- Takes exhaust air from a cabinet's drum bay, up through a closed deck, to a damper above the roof.
- Its axis is upright, at x 585 from the cabinet's left side and y 330 from the front. Heights are from the floor.
- It passes a 150.1 mm hole in the bay's ceiling, a 1.5 mm sheet with its top at z 1670, and another in the 1.5 mm roof, with its top at z 2066.5.
- On its upper end, at z 2183.2, sits a flat clamping lip of 148 mm bore and 162 mm outside. Damper and elbow are clamped above it.
- A round boss of 16 mm, for a suction gauge, enters its right side at z 1800.
- Flow is 300 m³/h at 100 Pa suction, with IPA vapour. No vapour may leak into the deck.
- 40 a year.

One tube runs from bay to damper, so the deck between has no duct joint that could let vapour out. It is 523 mm long: it reaches 8.5 mm below the ceiling sheet, which leaves an edge to weld round, and 117 mm above the roof, which leaves room to close a clamp.

A laser-cut blank of 1 mm 304 is rolled to 150 mm and welded along its seam. That needs no tooling for 40 a year, and 304 stands the vapour. With only 100 Pa of suction, the wall is set by handling and welding. The 148 mm bore carries 300 m³/h at 4.8 m/s.

Ceiling and roof grip the tube at two levels, 397 mm apart. Knocks on the damper and elbow are thus taken by a pair of sheets, where one thin sheet alone would flex.

The single side hole is 16.2 mm, a close fit for welding in the gauge's boss.

The model, in OpenSCAD:

```openscad
// Duct collar. The origin is on the tube's axis, level with the gauge's boss: z = 0 is 1800 above the floor, and +x is the cabinet's right.

$fn = 192;

BRACKET = 3;
SHELF = 1670;
DUCT = 150;
DUCT_T = 1;
DUCT_JOINTS = [2187, 2347];
DUCT_LIP = [162, BRACKET];  // outside and thickness of the lip on its upper end, which isn't drawn
DUCT_GASKET_T = 1.6;  // the gasket as squeezed between this lip and the damper's
DUCT_END = DUCT_GASKET_T / 2 + DUCT_LIP[1];  // from the middle of a joint
TAPPING_D = 16;
TAPPING_Z = 1800;
eps = 0.1;

module disc(d, z0, z1) {
    translate([0, 0, z0])
        cylinder(d = d, h = z1 - z0);
}

z0 = SHELF - 10 - TAPPING_Z;
z1 = DUCT_JOINTS[0] - DUCT_END - TAPPING_Z;

difference() {
    disc(DUCT, z0, z1);
    disc(DUCT - 2 * DUCT_T, z0 - eps, z1 + eps);
    rotate([0, 90, 0])
        cylinder(d = TAPPING_D + 0.2, h = DUCT);
}
```
